- Protects a hose conduit where it enters the rear of a robot's hollow tool flange.
- Conduit: 34 mm outside. It leans on the entry as the wrist bends up to 140° each way, and it rubs when the flange turns at up to 630°/s.
- Datum: the flange's rear face, forward positive.
- Flange: steel. Its bore is 48 mm from 0 to 8 and 50 mm beyond; outside it is 54 mm, and a seal runs there.
- A loose bush that holds the conduit's end begins at 13 and must not move back by more than 1 mm.
- It wears, so it must be replaceable without tools for the flange.
- Number: 2,000 a year, and spares.

The conduit would chafe on a steel edge, so the entry is lined with PTFE, which slides dry and wears in its place.

The 48 mm lip in the flange offers a way to hold it without screws. A neck of 47.9 mm, 8.2 long, sits in the lip, and a 49 mm bead behind it snaps into the wider bore. To pass the lip the bead must give by 1 mm, about 2% of its diameter, which PTFE allows. The ring is turned from tube.

Outside the flange, a collar of 53 mm, 3 thick, stops it from slipping in and covers the steel edge. It stays within the 54 mm seal track. The bead ends at 12.2 mm, so it leaves 0.8 mm to the bush and also limits its travel. The neck is 0.2 mm longer than the lip, and the ring can slide back by as much. The bush can therefore move back by 1 mm, which is all that is allowed, with nothing to spare for tolerances: a bead or a lip that is slightly short breaks the limit. The bead, drawn 4 mm long, must become 4.4 mm. It then ends at 12.6 mm and leaves 0.4 mm to the bush, which can move back by 0.6 mm.

The bore is 45 mm. That gives the conduit 5.5 mm all round and leaves 1.45 mm of wall in the neck. A 0.8 mm chamfer breaks the edge on which the conduit bends.

The part in build123d (millimetres):

```python
"""Wear ring. z = 0 is the collar's rear end and +z points forward; the flange's rear face, the brief's datum, lies at z = 3."""

from build123d import *

LEAD = 0.5
FLANGE_LIP = 48
WAYS = {"+X": Plane.YZ, "-Y": Plane.XZ, "+Z": Plane.XY, "-X": -Plane.YZ, "+Y": -Plane.XZ, "-Z": -Plane.XY}


def sign(way):
    return -1 if isinstance(way, str) and way[0] == "-" else 1


def local(way, spot):
    """A spot in the coordinates of the plane that looks that way."""
    return (spot[0], -spot[1], *spot[2:]) if isinstance(way, str) and way in ("-X", "+Y", "-Z") else tuple(spot)


def plane(way, level=0):
    return (WAYS[way] if isinstance(way, str) else way).offset(sign(way) * level)


def outline(way, level, corners):
    """A face through corners (a, b) or (a, b, radius)."""
    corners = [local(way, c) for c in corners]
    if sum(a[0] * b[1] - a[1] * b[0] for a, b in zip(corners, corners[1:] + corners[:1])) < 0:
        corners.reverse()
    with BuildSketch(plane(way, level)) as sketch:
        Polygon(*[c[:2] for c in corners], align=None)
        for a, b, radius in (c for c in corners if len(c) > 2 and c[2]):
            fillet(sketch.vertices().sort_by_distance((a, b, 0))[0], radius)
    return sketch.sketch.face()


def revolved(profile):
    """A solid about z from (radius, z) corners."""
    with BuildPart() as body:
        revolve(outline("-Y", 0, profile), Axis.Z)
    return body.part


def turned(outside, inside=0, lead=LEAD):
    """A stepped round body from z = 0: (diameter, length) outside and inside, or one bore right through. Outer corners are chamfered."""
    def steps(rows):
        z, points = 0, []
        for d, length in rows:
            points += [(d / 2, z), (d / 2, z + length)]
            z += length
        return points

    inside = inside if isinstance(inside, list) else [(inside, sum(length for _, length in outside))]
    corners = [Vector(p) for p in steps(outside) + steps(inside)[::-1]]
    profile = []
    for before, here, after in zip(corners[-1:] + corners, corners, corners[1:] + corners[:1]):
        into, onward = here - before, after - here
        size = min(lead, into.length / 3, onward.length / 3)
        if size and here.X and into.cross(onward).Z > 0:
            profile += [here - into.normalized() * size, here + onward.normalized() * size]
        else:
            profile.append(here)
    return revolved([(p.X, p.Y) for p in profile])


with BuildPart() as ring:
    add(turned([(53, 3), (FLANGE_LIP - 0.1, 8.2), (FLANGE_LIP + 1, 4)], 45, 0.8))  # its bead snaps behind the lip in the flange

result = ring.part
```
